This link joins one side of a washing head to the robot and lets it swing, yet come off by hand. Datum: the pivot's centre, u along the link toward the head, v up from it.

The pivot is a fixed 9.9 mm pin. A loose bush, 15 mm outside, slides over it to lock the link. A second 9.9 mm pin must stop the head from dropping further when it lies at u −68.9, v +1.0.

The head's beam presents a flat back at u 71, from v −20 to 40, with M5 holes at v −7, 10 and 27, 14 mm outboard of the link's inner face. On some heads a 20 mm water pipe crosses at u 40, v −14.5; its foot, below it, takes M3 screws at u 22 and 58, 10 mm outboard.

The head's weight gives 6.5 N m per link at the stop. Spray, grit, daily unhooking. Two a robot.

Daily hooking would chip the coating off plain steel and rust would follow, so I choose 304 stainless, 2.3 mm, laser cut, bent and powder coated.

The eye is 15.3 mm for the bush, with a throat 10.5 mm wide below it. The bare pin passes the throat; the bush doesn't. The throat leans 20° toward the tail, so the head comes off with a lift and a pull.

The tail's upper edge lies at v −4, where it meets the underside of the second pin. The throat cuts the lower edge through, so the stop's load has to go over the eye. The metal there is 29 mm deep: 6.5 N m gives about 20 MPa, without counting the top flange.

All flanges turn outward, away from the robot. The end one, 30 mm wide, bolts to the beam. The lower one takes the pipe's foot beside a 21 mm notch, into which the pipe goes from below. Slots lighten the web.

The model, in FreeCAD:

```python
"""Left link."""

import math
import FreeCAD as App
import Part
from FreeCAD import Vector

SHEET = 2.28
SHEET_R = 2.5
SHEET_BEND = SHEET + SHEET_R
CLEAR = {3: 3.4, 4: 4.5, 5: 5.5, 6: 6.6}
CUT_PLAY = 0.3  # in a laser-cut hole that locates a spigot
PIVOT, REST_PIN = (280, 140), (218, 170)
TILT = 20
DROP = 5
PIN_D = 9.9
BUSH = [(15, 4), (19, 3)]
THROAT = 10.5
LINK_Y, LINK_TOP, LINK_LOW, LINK_TAIL, LINK_FOOT, LINK_NOTCH = 234, 37, -24.5, -76, 30, 20
LINK_SCREW_Y, LINK_SCREWS = 248, (-7, 10, 27)
BEAM_U = 71
SPRAY_D = 20
REAR_BAR = (40, LINK_LOW + SPRAY_D / 2)
KEEPER_SCREWS, KEEPER_W, KEEPER_Y = (22, 58), 10, 244
X, Y, Z = Vector(1, 0, 0), Vector(0, 1, 0), Vector(0, 0, 1)


def level(u, v, tilt=TILT):
    """A point of the tilted head, as x and z from its pivot."""
    point = App.Rotation(Z, -tilt).multVec(Vector(u, v, 0))
    return point.x, point.y


def outline(*corners):
    """A flat sheet through corners (x, y), or (x, y, radius) where they are rounded."""
    points = [Vector(c[0], c[1], 0) for c in corners]
    sheet = Part.Face(Part.makePolygon(points + points[:1])).extrude(Z * SHEET)
    for x, y, radius in (c for c in corners if len(c) == 3):
        middle = Vector(x, y, SHEET / 2)
        sheet = sheet.makeFillet(radius, [e for e in sheet.Edges if (e.CenterOfMass - middle).Length < 1e-3])
    return sheet


def slot(length, width, x, y, angle):
    """A cutter for a slot of that overall length, centred on x, y."""
    h, r = (length - width) / 2, width / 2
    wire = Part.Wire([
        Part.LineSegment(Vector(-h, -r, 0), Vector(h, -r, 0)).toShape(),
        Part.Arc(Vector(h, -r, 0), Vector(h + r, 0, 0), Vector(h, r, 0)).toShape(),
        Part.LineSegment(Vector(h, r, 0), Vector(-h, r, 0)).toShape(),
        Part.Arc(Vector(-h, r, 0), Vector(-h - r, 0, 0), Vector(-h, -r, 0)).toShape(),
    ])
    cutter = Part.Face(wire).extrude(Z * SHEET)
    cutter.Placement = App.Placement(Vector(x, y, 0), App.Rotation(Z, angle))
    return cutter


def flange(a, b, height, t=SHEET, r=SHEET_R, ears=(0, 0)):
    """A flange bent up from the edge a-b of a flat that lies on z = 0, to the left of that edge; its ears run on past the bend."""
    a, b = Vector(a[0], a[1], 0), Vector(b[0], b[1], 0)
    length = (b - a).Length
    along = (b - a).normalize()
    out = along.cross(Z)

    def place(x, z):
        return a + out * x + Z * z

    s = math.sqrt(0.5)
    bend = Part.Wire([
        Part.Arc(place(0, 0), place((t + r) * s, (t + r) * (1 - s)), place(t + r, t + r)).toShape(),
        Part.LineSegment(place(t + r, t + r), place(r, t + r)).toShape(),
        Part.Arc(place(r, t + r), place(r * s, t + r - r * s), place(0, t)).toShape(),
        Part.LineSegment(place(0, t), place(0, 0)).toShape(),
    ])
    bent = Part.Face(bend).extrude(along * length)

    corners = [(r, t + r), (r + t, t + r), (r + t, height), (r, height), (r, t + r)]
    upright = Part.Face(Part.makePolygon([place(x, z) - along * ears[0] for x, z in corners]))
    return bent.fuse(upright.extrude(along * (length + sum(ears))))


def make_left_link():
    """Flat in u and v, its flanges outward. It hooks over the pivot pin, a bush locks it there, and its tail comes up under the rest pin."""
    top, low, foot = LINK_TOP - SHEET_BEND, LINK_LOW + SHEET_BEND, BEAM_U - SHEET_BEND
    seat = level(REST_PIN[0] - PIVOT[0], REST_PIN[1] - PIVOT[1], -TILT - DROP)[1] - PIN_D / 2
    notch = SPRAY_D + 1

    link = outline((LINK_TAIL, low), (foot, low), (foot, top), (-53.5, top, 5), (-62.5, seat, 2), (LINK_TAIL, seat, 3))
    eye = Part.makeCylinder((BUSH[0][0] + CUT_PLAY) / 2, SHEET)
    throat = Part.makeBox(THROAT, 40, SHEET, Vector(-THROAT / 2, -40, 0)).rotated(Vector(0, 0, 0), Z, -LINK_NOTCH)
    bay = Part.makeBox(notch, 40, SHEET, Vector(REAR_BAR[0] - notch / 2, REAR_BAR[1] + notch / 2 - 40, 0))
    bay = bay.makeFillet(6, [e for e in bay.Edges if e.BoundBox.ZLength > SHEET / 2])
    for cutter in (eye, throat, bay):
        link = link.cut(cutter)
    for k in (-1, 1, 2, 3, 4):  # a little short, to leave a web beside the eye
        link = link.cut(slot(19, 7, 14 * k, 18, 90))
    link = link.cut(slot(32, 8, -42, 6, 67))

    flanges = [
        flange((foot - 0.5, top), (-30, top), 12),
        flange((foot, low + 0.5), (foot, top - 0.5), LINK_FOOT, ears=(SHEET_BEND, SHEET_BEND)),
    ]
    for start, end in ((LINK_TAIL + 3, -16), (0, REAR_BAR[0] - notch / 2), (REAR_BAR[0] + notch / 2, foot - 0.5)):
        flanges.append(flange((start, low), (end, low), KEEPER_Y + KEEPER_W / 2 - LINK_Y))
    link = link.multiFuse(flanges).removeSplitter()

    for v in LINK_SCREWS:
        link = link.cut(Part.makeCylinder(CLEAR[5] / 2, SHEET, Vector(BEAM_U, v, LINK_SCREW_Y - LINK_Y), -X))
    for u in KEEPER_SCREWS:
        link = link.cut(Part.makeCylinder(CLEAR[3] / 2, SHEET, Vector(u, LINK_LOW, KEEPER_Y - LINK_Y), Y))
    return link


result = make_left_link()
Part.show(result)
```
